Background: the current in an induction rotor's bars has to cross from bar to bar at each end of the core, through a ring.

- Bars: 18 round copper bars, 4 mm in diameter, on a 21 mm radius, brazed in; four-pole field.
- The rotor core is 48 mm in diameter and is ground outside after brazing. The whole rotor must pass a 48.6 mm bore.
- A hub of 34.97 mm enters the ring's bore and centres it; the hub is 9 mm long up to its flange.
- 25,000 rpm, hot, in a closed room.
- Two a motor, 600 a year.

This ring needs conductivity and, at 54 m/s, some strength. The mean hoop stress is 8,900 × 54² = 26 MPa. At a bar hole only 2.3 of 6.4 mm of width remains, which lifts it to about 73 MPa if the brazed bar carries nothing. Annealed pure copper would yield there, so I choose CuCr1Zr, which stays stronger after the brazing heat.

The ring is turned from bar and drilled. It is 47.8 mm outside, 0.2 mm under the core, so grinding the core doesn't touch it. The 35 mm bore is finished true to the core after brazing, with 0.03 mm of play on the hub.

It is 8 mm thick, which leaves 1 mm to the hub's flange. It carries 1.46 times a bar's current, through 51 mm² against the bar's 12.6. The holes are 4.1 mm: 0.05 mm all round draws the filler in.

CAD program (FreeCAD, mm):

```python
"""End ring."""

import FreeCAD as App
import Part
from FreeCAD import Vector
from math import cos, radians, sin

BARS = 18
BAR_D = 4
BAR_R = 21
RING_ID, RING_OD, RING_T = 35, 47.8, 8
BAR_PLAY = 0.1


def polar(radius, *angles):
    return [Vector(radius * cos(radians(a)), radius * sin(radians(a)), 0) for a in angles]


BAR_HOLES = polar(BAR_R, *range(0, 360, 360 // BARS))

ring = Part.makeCylinder(RING_OD / 2, RING_T)
bore = Part.makeCylinder(RING_ID / 2, RING_T + 2, Vector(0, 0, -1))
holes = [
    Part.makeCylinder((BAR_D + BAR_PLAY) / 2, RING_T + 2, p - Vector(0, 0, 1))
    for p in BAR_HOLES
]

result = ring.cut([bore] + holes)
Part.show(result)
```
